- Holds a test head hinge's shaft, gears and gear motor in line. Hoisted onto the shaft with the last pair of gears fitted.
- Datum: shaft axis on the inner face; (y, z) in mm, y away from the prober, z up.
- Main bearing (0, 0): 145 pilot, four M16 on a 170 circle at 45°.
- Countershaft bearing (0, −180): 85 × 19.
- Gear motor (−19, −347): 110 pilot, four M10 on a 130 circle at 45°.
- Frame seats, y −148.5 and 178.5: M12 at z −340, −270, −200; 10 mm dowel at −305.
- Pillars with 20 × 10 spigots, M12: (±70, −205), (−122, 122), (138, 138).
- Pawl shaft, 25: (45, 160).
- Stop blocks: 12 mm dowels at (−115, 67) and (−133, −1), M12 17 mm either side, along 33° and 117°.
- M12 sensors (92, 70), (105, 48), adjustable 8 mm along their line.
- Outer face, M5 for covers: (−152, −380/−120/−30), (±115, −380/−95), (130, 70); for clips: (−87, −345/−245/−130), (0, 96).
- Loads: 13.9 kN between gears; 40 kN on a stop.
- 60 a year.

Two gear centre distances matter most here: 180 mm from shaft to countershaft, and 168 mm from there to the motor. I put all three seats in one plate and bore them in one set-up, so the frame's welding can't shift them.

The plate is 25 mm S235, laser cut to about 359 × 614 mm, then drilled and bored. That thickness takes the 19 mm bearing and leaves a 6 mm lip behind it. It also gives the M16 holes 25 mm of thread. A stop's 40 kN presses its dowel on 12 × 25 mm, or 133 MPa.

The pillars' spigots sit in 11 mm deep counterbores. The two sensors share one 13 mm slot, so they can slide along their line. A 22 mm hole above the shaft takes a shackle with a 19 mm pin and a 27 mm jaw, and the hoist's hook goes into that: a hook wide enough for 25 mm plate is too thick for the hole.

The part in build123d (millimetres):

```python
"""Gear plate. Carries the main bearing, the countershaft and the gear motor, so that one set-up fixes both centre distances."""

import math
from collections import namedtuple
from build123d import *

RIGHT = (1, 0, 0)
LEFT = (-1, 0, 0)
PITCH = {3: 0.5, 4: 0.7, 5: 0.8, 6: 1, 8: 1.25, 10: 1.5, 12: 1.75, 16: 2, 20: 2.5}  # ISO 261 coarse
TAP_DRILL = {3: 2.5, 4: 3.3, 5: 4.2, 6: 5, 8: 6.8, 10: 8.5, 12: 10.2, 16: 14, 20: 17.5}
CLEAR = {3: 3.4, 4: 4.5, 5: 6, 6: 6.6, 8: 9, 10: 11, 12: 13.5, 16: 19}
LEAD_IN = 0.5
DOWEL = 10
SHEAR_DOWEL = 12
DOWEL_HOLE, SHEAR_DOWEL_HOLE = DOWEL - 0.02, SHEAR_DOWEL - 0.02  # reamed undersize, through both pieces at assembly
Bar = namedtuple("Bar", "axis w h wall length")  # sawn stock; wall 0 is solid
Gear = namedtuple("Gear", "module teeth width")
Bore = namedtuple("Bore", "at way d depth kind through head pitch")
Via = namedtuple("Via", "u v")  # a point that an outline's arc passes through


def bores(points, way, d, depth, kind="drill", through=True, head=None, pitch=None):
    """Holes from these points along way. kind: cut (by the laser), drill, tap or ream. head: a counterbore (d, depth) or countersink (d, None)."""
    return [Bore(tuple(p), way, d, depth, kind, through, head, pitch or (PITCH[d] if kind == "tap" else None)) for p in points]


def polar(radius, angle):
    return radius * math.cos(math.radians(angle)), radius * math.sin(math.radians(angle))


def about_shaft(radius, angle):
    """(y, z) from the shaft's axis; the angle counts from straight down toward the prober, as the swing does."""
    down, fore = polar(radius, angle)
    return -fore, -down


DOCKED, SERVICE = 90, 270  # swing angles from the stowed arms
AXIS_Z = 980
GAP_X = 550  # the pedestals' inner faces, either side of the middle
SKIN = 1.5
POST_X = GAP_X + SKIN
FRONT_Y = -170
WALL = 5
END_CAP_T = 3
FLOOR_Z, FLOOR_T = 70, 12
DECK_Z = FLOOR_Z + FLOOR_T
SEAM_X = 621
RAIL_X = -POST_X + END_CAP_T
RAIL = Bar("X", 50, 40, WALL, SEAM_X - RAIL_X)
PAD = Bar("Z", 130, RAIL.w, 0, 202)
PAD_Z = DECK_Z + RAIL.h
BASE_TOP = PAD_Z + PAD.length + RAIL.h
DRIVE_BACK = 140
CASING_BACK = 200
DRIVE_POST_TOP = 1030
FRONT_POST = Bar("Z", 90, 40, WALL, DRIVE_POST_TOP - BASE_TOP)
REAR_POST = Bar("Z", 90, 40, WALL, DRIVE_POST_TOP - DECK_Z)
DRIVE_POST_YS = (FRONT_Y + SKIN + FRONT_POST.h / 2, DRIVE_BACK - SKIN - REAR_POST.h / 2)
GEAR_PLATE_T = 25
SEAT_SCREW_ZS, SEAT_DOWEL_Z = (20, 90, 160), 55
DRIVE_SEAT_Z = 620
REAR_GEAR_POST = Bar("Z", 40, 40, WALL, 730)
GEAR_POST_YS = (DRIVE_POST_YS[0], CASING_BACK - SKIN - REAR_GEAR_POST.h / 2)
HOOD_SIDE, CASING_SIDE = [(-152, 950), (130, 1050)], [(-152, 600), (-152, 860)]
SERVICE_SIDE = [(s * 115, z) for s in (-1, 1) for z in (600, 885)]
DRIVE_SPACERS = HOOD_SIDE + CASING_SIDE + SERVICE_SIDE


def on_side(spots, x):
    return [(x, y, z) for y, z in spots]


UNIT_PILOT_D = 145
UNIT_BOLTS = [polar(170 / 2, 45 + 90 * k) for k in range(4)]
MAIN_GEAR, MAIN_PINION = Gear(4, 72, 50), Gear(4, 18, 56)
COUNTER_WHEEL, MOTOR_PINION = Gear(3, 84, 30), Gear(3, 28, 36)
COUNTER_DROP = MAIN_GEAR.module * (MAIN_GEAR.teeth + MAIN_PINION.teeth) / 2
MOTOR_CENTRES, MOTOR_LEAN = COUNTER_WHEEL.module * (COUNTER_WHEEL.teeth + MOTOR_PINION.teeth) / 2, 6.5  # from the countershaft, and toward the front
MOTOR_YZ = tuple(a + b for a, b in zip((0, -COUNTER_DROP), about_shaft(MOTOR_CENTRES, MOTOR_LEAN)))
BALL_BEARING = (45, 85, 19)
BEARING_SHOULDER_D = 77
PILLAR_SPIGOT = (20, 10)
LOW_PILLAR, FRONT_PILLAR, REAR_PILLAR = (70, -COUNTER_DROP - 25), (-122, 122), (138, 138)
PILLARS = [(-LOW_PILLAR[0], LOW_PILLAR[1]), LOW_PILLAR, FRONT_PILLAR, REAR_PILLAR]
BRIDGE_EAR_R = 22
DOG_R = 116
DOG_ANGLE = 150
DOG_D = 30
DOG_NOSE = (24.9, 26)
MOTOR_PILOT_D = 110
MOTOR_BOLTS = [polar(130 / 2, 45 + 90 * k) for k in range(4)]
OVERTRAVEL, RUN_ON = 3, 1
DOG_EDGE, NOSE_EDGE = (math.degrees(math.atan(d / 2 / DOG_R)) for d in (DOG_D, DOG_NOSE[0]))  # a sensor switches at the dog's edge
STOP_OUTSET = 3
STOP_SCREW_XS = (28, 62)
STOP_DOWEL_X = 45
STOPS = [(DOG_ANGLE - OVERTRAVEL, -1), (DOG_ANGLE + SERVICE + OVERTRAVEL, 1)]  # where the dog lands, and which way it runs
SLOW_LAP = 2  # the slow zone reaches this far past the docked position
SENSOR_SWINGS = (RUN_ON - NOSE_EDGE, DOCKED - DOG_EDGE, DOCKED + DOG_EDGE - SLOW_LAP, SERVICE + NOSE_EDGE - RUN_ON)  # stowed, docked, slow, service
SENSORS = [about_shaft(DOG_R, DOG_ANGLE + swing) for swing in SENSOR_SWINGS]
DOCK_SENSORS = SENSORS[1:3]
SENSOR_SLOT_W, SENSOR_SETTING = 13, 8  # both docking sensors lie in a slot, and are set on the prober: 8 mm is 4 degrees, either way
SENSOR_SLOT = [tuple(a + (a - b) * SENSOR_SETTING / math.dist(*DOCK_SENSORS) for a, b in zip(*pair)) for pair in (DOCK_SENSORS, DOCK_SENSORS[::-1])]
CLIP_Y = -87
CLIP_HEIGHTS = (635, 735, 850)
TOP_CLIP = (0, 1076)
CLIP_SCREWS = [*[(CLIP_Y, z) for z in CLIP_HEIGHTS], TOP_CLIP]
PAWL_YZ = (45, 160)
PAWL_EYE_R = 26
PAWL_JOURNAL_D = 25


def on_stop(angle, way, distance):
    """(y, z) of a point on a stop block's middle line, this far behind its face."""
    return tuple(a + b for a, b in zip(about_shaft(DOG_R + STOP_OUTSET, angle), about_shaft(DOG_D / 2 + distance, angle + 90 * way)))


STOP_SCREWS = [on_stop(*stop, x) for stop in STOPS for x in STOP_SCREW_XS]
STOP_DOWELS = [on_stop(*stop, STOP_DOWEL_X) for stop in STOPS]
MOTOR_SCREWS = [(MOTOR_YZ[0] + y, MOTOR_YZ[1] + z) for y, z in MOTOR_BOLTS]
PAWL_LUG = [(REAR_PILLAR[0] + BRIDGE_EAR_R, REAR_PILLAR[1] + s * BRIDGE_EAR_R, 20) for s in (-1, 1)]  # the outline round the rear pillar and the pawl's pivot
PAWL_LUG += [(PAWL_YZ[0] + y, PAWL_YZ[1] + PAWL_EYE_R, PAWL_EYE_R) for y in (20, -20)]
GEAR_PLATE_OUTLINE = [(-164, -392, 12), (-70, -428, 40), (35, -428, 40), (195, -365, 12), (195, -185, 12), (130, -120, 40), (130, -10, 40),
                      *PAWL_LUG, (-20, 148, 20), (-164, 148, 35)]
GEAR_PLATE_WINDOW, LIFTING_HOLE = (62, 152, -345, -238), ((0, 122), 22)
PILLAR_SEAT = (PILLAR_SPIGOT[0], PILLAR_SPIGOT[1] + 1)
GEAR_HOLD_DOWNS = [(-60, 130), (60, 130), (-125, -150), (115, -160), (-120, -330), (75, -385)]
GEAR_PLATE_HOLES = [
    *bores(on_side(GEAR_HOLD_DOWNS, 0), RIGHT, CLEAR[6], GEAR_PLATE_T),
    *bores(on_side([LIFTING_HOLE[0]], 0), RIGHT, LIFTING_HOLE[1], GEAR_PLATE_T, "cut"),
    *bores(on_side(UNIT_BOLTS, 0), RIGHT, 16, GEAR_PLATE_T, "tap"),
    *bores(on_side(MOTOR_SCREWS, 0), RIGHT, CLEAR[10], GEAR_PLATE_T),
    *bores(on_side(STOP_SCREWS, 0), RIGHT, CLEAR[12], GEAR_PLATE_T),
    *bores(on_side(STOP_DOWELS, 0), RIGHT, SHEAR_DOWEL_HOLE, GEAR_PLATE_T, "ream"),
    *bores(on_side(PILLARS, 0), RIGHT, CLEAR[12], GEAR_PLATE_T, head=PILLAR_SEAT),
    *bores([(0, y, DRIVE_SEAT_Z + z - AXIS_Z) for y in GEAR_POST_YS for z in SEAT_SCREW_ZS], RIGHT, CLEAR[12], GEAR_PLATE_T),
    *bores([(0, y, DRIVE_SEAT_Z + SEAT_DOWEL_Z - AXIS_Z) for y in GEAR_POST_YS], RIGHT, DOWEL_HOLE, GEAR_PLATE_T, "ream"),
    *bores([(GEAR_PLATE_T, y, z - AXIS_Z) for y, z in DRIVE_SPACERS + CLIP_SCREWS], LEFT, 5, 10, "tap", False)]
STANDING = (Align.CENTER, Align.CENTER, Align.MIN)


def outline(plane, points):
    """A closed sketch through (u, v), (u, v, corner radius) and Via points."""
    path, n = [], len(points)
    for k, p in enumerate(points):
        if isinstance(p, Via) or len(p) == 2:
            path.append(p)
            continue
        corner = Vector(p[:2])
        a, b = ((Vector(tuple(q[:2])) - corner).normalized() for q in (points[k - 1], points[(k + 1) % n]))
        half = math.acos(a.dot(b)) / 2
        tangent, rise = p[2] / math.tan(half), p[2] / math.sin(half) - p[2]
        first, crown, last = corner + a * tangent, corner + (a + b).normalized() * rise, corner + b * tangent
        path += [(first.X, first.Y), Via(crown.X, crown.Y), (last.X, last.Y)]
    with BuildSketch(plane) as sketch:
        with BuildLine():
            for k, p in enumerate(path):
                q = path[(k + 1) % len(path)]
                if isinstance(q, Via):
                    ThreePointArc(p, tuple(q), path[(k + 2) % len(path)])
                elif not isinstance(p, Via) and math.dist(p, q) > 1e-6:
                    Line(p, q)
        make_face()
    return sketch.sketch


def rectangle(u0, u1, v0, v1, r=None):
    return [(u, v, r) if r else (u, v) for u, v in ((u0, v0), (u1, v0), (u1, v1), (u0, v1))]


def side(x):
    """The sketch plane (y, z) at this x."""
    return Plane.YZ.offset(x)


def core_of(hole):
    """A tapped or reamed hole's drill, and how deep its full diameter goes."""
    if hole.kind == "tap":
        core = TAP_DRILL[hole.d] if hole.pitch == PITCH[hole.d] else hole.d - hole.pitch
        return core, hole.depth + (0 if hole.through else 3 * hole.pitch)
    return round(hole.d - 0.2, 1) if hole.kind == "ream" else hole.d, hole.depth


def cut_holes(holes):
    """Cuts a table of holes from the part that is being built. Blind tapped holes end in the drill's point."""
    tools = []
    for hole in holes:
        r, over = hole.d / 2, 2 if hole.depth > 4 * SKIN else 0.5
        section = [(r, -0.5), (r, hole.depth + over * (hole.through and hole.kind == "tap"))]
        if hole.head:
            head_r, sunk = hole.head[0] / 2, hole.head[1]
            section = [(head_r, -0.5), (head_r, sunk or 0), (r, sunk or head_r - r), section[1]]
        tip = section[-1][1]
        if hole.kind == "tap" and not hole.through:
            core, depth = core_of(hole)
            section += [(core / 2, hole.depth), (core / 2, depth)]
            tip = depth + core / 2 / math.tan(math.radians(59))
        face = Face(Wire.make_polygon([(u, 0, v) for u, v in [(0, -0.5), *section, (0, tip)]]))
        tools.append(Plane(hole.at, z_dir=hole.way).location * Solid.revolve(face, 360, Axis.Z))
    if tools:
        add(tools, mode=Mode.SUBTRACT)


def cut_seat(at, way, d, depth):
    """A bored seat with its lead-in."""
    with Locations(Plane(at, z_dir=way)):
        Cylinder(d / 2, depth, align=STANDING, mode=Mode.SUBTRACT)
        Cone(d / 2 + LEAD_IN, d / 2, LEAD_IN, align=STANDING, mode=Mode.SUBTRACT)


def slot(a, b, width):
    """The outline of a slot between the centres of its round ends."""
    angle = math.degrees(math.atan2(b[1] - a[1], b[0] - a[0]))
    rim = lambda centre, turn: tuple(c + v for c, v in zip(centre, polar(width / 2, angle + turn)))
    return [rim(b, -90), Via(*rim(b, 0)), rim(b, 90), rim(a, 90), Via(*rim(a, 180)), rim(a, 270)]


def slab(plane, points, t, mode=Mode.ADD):
    """Extrudes an outline by t: toward +x from a side plane, +y from a front plane, +z from a level one."""
    extrude(outline(plane, points), t, dir=tuple(abs(v) for v in plane.z_dir), mode=mode)


with BuildPart() as piece:
    slab(side(0), GEAR_PLATE_OUTLINE, GEAR_PLATE_T)
    slab(side(0), rectangle(*GEAR_PLATE_WINDOW, 15), GEAR_PLATE_T, Mode.SUBTRACT)
    slab(side(0), slot(*SENSOR_SLOT, SENSOR_SLOT_W), GEAR_PLATE_T, Mode.SUBTRACT)
    cut_seat((0, 0, 0), RIGHT, UNIT_PILOT_D, GEAR_PLATE_T)
    cut_seat((0, 0, -COUNTER_DROP), RIGHT, BALL_BEARING[1], BALL_BEARING[2])
    cut_holes(bores([(0, 0, -COUNTER_DROP)], RIGHT, BEARING_SHOULDER_D, GEAR_PLATE_T))
    cut_seat((0, *MOTOR_YZ), RIGHT, MOTOR_PILOT_D, GEAR_PLATE_T)
    cut_seat((0, *PAWL_YZ), RIGHT, PAWL_JOURNAL_D, GEAR_PLATE_T)
    cut_holes(GEAR_PLATE_HOLES)

result = piece.part
```
